To fold a drone's arm, the user pulls up a spring-loaded lock pin by this knob, with finger and thumb, outdoors. The pin's M3 stem stands 3 mm out of the flat top of an 8 mm barrel, through a 3.1 mm hole, and must rise 2.7 mm against a spring of less than 10 N. At rest the knob sits on the barrel's top and so sets how far the pin drops; it should not stand out beyond the barrel's side, and 480 are made a year.

A round part with a central thread comes complete off the lathe, so the knob is turned from 7075 bar, tapped, parted off and anodised. It is 3.6 mm high, enough to take the whole 3 mm of stem.

The grip is a 6.5 mm head over a 4.8 mm waist. This leaves a lip of 0.85 mm with a gap 1.6 mm high under it, where fingernails can pull, and the head stays inside the barrel's 8 mm. The top edge is rounded to 1.2 mm. The waist's flat end rests on the barrel around the 3.1 mm hole and acts as the pin's lower stop. Around the thread the waist keeps 0.9 mm of wall, ample for a pull of less than 10 N.

CAD program (build123d, mm):

```python
"""Lock knob."""

from build123d import *

LOCK_STEM = 3
KNOB_D, KNOB_H, KNOB_WAIST, KNOB_WAIST_H, KNOB_R = 6.5, 3.6, 4.8, 1.6, 1.2
UP = (Align.CENTER, Align.CENTER, Align.MIN)

with BuildPart() as knob:
    with Locations((0, 0, KNOB_WAIST_H)):
        Cylinder(KNOB_D / 2, KNOB_H - KNOB_WAIST_H, align=UP)
    fillet(knob.edges().group_by(Axis.Z)[-1], KNOB_R)
    Cylinder(KNOB_WAIST / 2, KNOB_WAIST_H, align=UP)
    Cylinder(LOCK_STEM / 2, KNOB_H, align=UP, mode=Mode.SUBTRACT)

result = knob.part
```
